Between the motor and the greased gear of a joint actuator, a fixed wall must hold a 20 × 26 × 4 mm shaft seal and centre the gear's flexible cup. Measured forward from the floor of its 53 mm wide, 3 mm deep housing recess, the cup's flange lies on the housing at 3 with a 48 mm bore, its diaphragm begins at 4.95 with a 33.9 mm hole, and a 51 × 1 mm O-ring seals the corner between housing, wall and flange; the motor's winding, 46.8 mm across with a 1.2 mm chamfer on its front edge, reaches 2.0, and the 20 mm shaft track runs from 1.0 to a 23 mm collar at 8.7. The wall carries only seal drag and is shut in by the cup's flange; 2,000 are needed a year.

The load is small, so 6061-T6 is enough. Turning cuts the rim, gear spigot and seal seat in one chucking, which keeps the seal true to the shaft.

The rim is 52.98 mm across and 2.95 mm thick, 0.05 mm less than the recess, so the gear flange seats on the housing alone. A step at its front edge holds the O-ring. The 47.98 mm spigot centres the cup.

The back is hollowed 3 mm deep, which leaves 1.0 mm to the winding. A 45° cone in the hollow keeps about 0.9 mm of wall at the spigot's root, where a square corner would break through. The 1.4 mm web ends 0.55 mm short of the diaphragm.

The seal needs more depth than the web has, so a 31 mm boss reaches through the diaphragm's hole with 1.45 mm to spare all round. It ends at 7.9 mm, 0.8 mm from the shaft's collar.

CAD program (CadQuery, mm):

```python
"""Partition plate."""

import math
import cadquery as cq

LEAD = 0.3  # lead-in of pilots and seats
PILOT_PLAY = 0.02  # off the spigot
FLEX_PILOT_D = 48
PLATE_ORING = (51, 1)
GROOVE_DEEP, GROOVE_WIDE = 0.8, 1.35  # in cords
SHAFT_SEAL = (20, 26, 4)
SEAT_PILOT_D = 48.8
PLATE_D, PLATE_DEPTH = 53, 3
PLATE_RIM = PLATE_DEPTH - 0.05  # the flexspline seats on the housing alone
PLATE_WEB, PLATE_HOLLOW, PLATE_CONE, PLATE_HOLE, PLATE_L = 1.4, 3, 1.8, 22, 7.9
BOSS_D = 31  # round the shaft seal


def chamfered(corners):
    """The points (diameter, z) of a closed half section, whose corners may carry a chamfer as a third number."""
    points = []
    for before, (d, z, *size), after in zip(corners[-1:] + corners, corners, corners[1:] + corners[:1]):
        if not size:
            points.append((d, z))
            continue
        for other in (before, after):
            dr, dz = (other[0] - d) / 2, other[1] - z
            share = size[0] / math.hypot(dr, dz)
            points.append((d + 2 * dr * share, z + dz * share))
    return points


def half_section(corners):
    return cq.Workplane("XZ").polyline([(d / 2, z) for d, z in chamfered(corners)]).close()


REBATE_D, REBATE_Z = PLATE_D - 2 * GROOVE_WIDE * PLATE_ORING[1], PLATE_DEPTH - GROOVE_DEEP * PLATE_ORING[1]
PLATE_FACE, SEAL_SEAT = PLATE_HOLLOW + PLATE_WEB, PLATE_L - SHAFT_SEAL[2]
PLATE_SECTION = [
    (PLATE_HOLE, PLATE_HOLLOW), (SEAT_PILOT_D - 2 * PLATE_CONE, PLATE_HOLLOW), (SEAT_PILOT_D, PLATE_HOLLOW - PLATE_CONE), (SEAT_PILOT_D, 0),
    (PLATE_D - PILOT_PLAY, 0, LEAD), (PLATE_D - PILOT_PLAY, REBATE_Z), (REBATE_D, REBATE_Z), (REBATE_D, PLATE_RIM),
    (FLEX_PILOT_D - PILOT_PLAY, PLATE_RIM), (FLEX_PILOT_D - PILOT_PLAY, PLATE_FACE, LEAD), (BOSS_D, PLATE_FACE), (BOSS_D, PLATE_L, LEAD),
    (SHAFT_SEAL[1], PLATE_L, 0.5), (SHAFT_SEAL[1], SEAL_SEAT), (PLATE_HOLE, SEAL_SEAT)]

result = half_section(PLATE_SECTION).revolve(360, (0, 0, 0), (0, 1, 0))
```
